Each of the two lifts in a plate stacker has a fork that carries plates through the deck. 800 a year.

- Datum: the lift screw's axis and the deck's underside.
- Plates are 85.48 mm wide across x and rest on the rim of their long sides.
- Deck, carrier and magazine share four openings, at x = ±(31 to 45) and y = ±(35 to 45) mm.
- Stroke 53 mm, ending against the deck. At the top the plate is held 72 mm above the datum. At the bottom everything stays below the carrier, whose underside is 22 mm above it.
- Nut: from below, 10.2 mm spigot, two M3 screws at x = ±8. They reach up to 5 mm above its flange. Over them the deck's underside has a recess, 22 mm along x, 13 mm along y and 4.5 mm deep.
- Guide: a block under the fork, x = -41 to -33.5, with M3 threads at x = -37.25, y = ±9.
- The motor below is screwed from above through the fork, on a 31 mm square, with 7 mm washers.
- An inductive sensor looks up at x = 30.
- Stall force 122 N. Spills and ethanol.

The fork has to reach the plate's rim through four small openings and clear the carrier when it is down. I cut it from 3 mm 5052 and fold up four posts, so base and posts are one piece without joints.

- Each post is 10 mm wide and runs from 33 to 43 mm off the axis. The plate's edge is at 42.74 mm, so the rim lies on the post. The opening leaves 2 mm on either side.
- The posts rise 72 mm above the base. At the bottom of the stroke their tips are 19 mm above the datum, 3 mm under the carrier.
- A quarter of the stall force is 30 N a post. As a free-standing strip it buckles at π² x 70,000 x 22.5 / (4 x 72²) = 750 N.
- The guide's screws are countersunk, because the base closes flat against the deck.
- Four 8.5 mm holes pass the motor's screws and washers.
- The nut's M3 threads are cut in the base itself.

The model, in CadQuery:

```python
"""Lift fork.

Heights count from the underside of the base. It lies 56 mm below the deck's
underside at the bottom of the stroke and 3 mm below it at the top.
"""

import cadquery as cq

NEMA = {17: (42, 31, 3), 11: (28, 23, 2.5)}  # body, hole spacing, thread
NUT_PCD = 16
MGN9 = (9, 6.5, 20, 3, 3, 20, 29, 10, 15, 10, 3)
STACK_X = 57
FORK_T = 3
POST_X = 43
POST_Y = 40
POST_W = 10
POST_H = 75
SPINE_T = 12
KNEE_T = 7.5
SIDES = (-1, 1)


def grid(dx, dy, x=0, y=0):
    return [(x + i * dx / 2, y + j * dy / 2) for i in SIDES for j in SIDES]


def motor_holes(size, x=0, y=0):
    return grid(NEMA[size][1], NEMA[size][1], x, y)


KNEE_X = SPINE_T / 2 + MGN9[7] - STACK_X
KNEE_SCREWS = [(KNEE_X + KNEE_T / 2, s * 9) for s in SIDES]
NUT_SCREWS = [(s * NUT_PCD / 2, 0) for s in SIDES]

y = POST_Y + FORK_T / 2

# The folded sheet, bent at an inner radius of one thickness
fork = (
    cq.Workplane("YZ")
    .polyline([
        (-y, POST_H),
        (-y, 0),
        (y, 0),
        (y, POST_H),
        (y - FORK_T, POST_H),
        (y - FORK_T, FORK_T),
        (-y + FORK_T, FORK_T),
        (-y + FORK_T, POST_H),
    ])
    .close()
    .extrude(POST_X, both=True)
    .edges("|X and >>Z[1]")
    .fillet(FORK_T)
    .edges("|X and <Z")
    .fillet(2 * FORK_T)
)

# The gaps between the posts
gaps = (
    cq.Workplane("XY")
    .pushPoints([(0, s * y) for s in SIDES])
    .rect(2 * (POST_X - POST_W), 20)
    .extrude(POST_H)
    .edges("|Z")
    .fillet(2)
)
fork = fork.cut(gaps)

fork = (
    fork.copyWorkplane(cq.Workplane("XY", origin=(0, 0, FORK_T)))
    .pushPoints(KNEE_SCREWS)
    .cskHole(3.4, 6.7, 90)
    .pushPoints([(0, 0)])
    .hole(10.6)
    .pushPoints(NUT_SCREWS)
    .hole(3)
    .pushPoints(motor_holes(17))
    .hole(8.5)  # ways to the motor's screws
)

result = fork
```
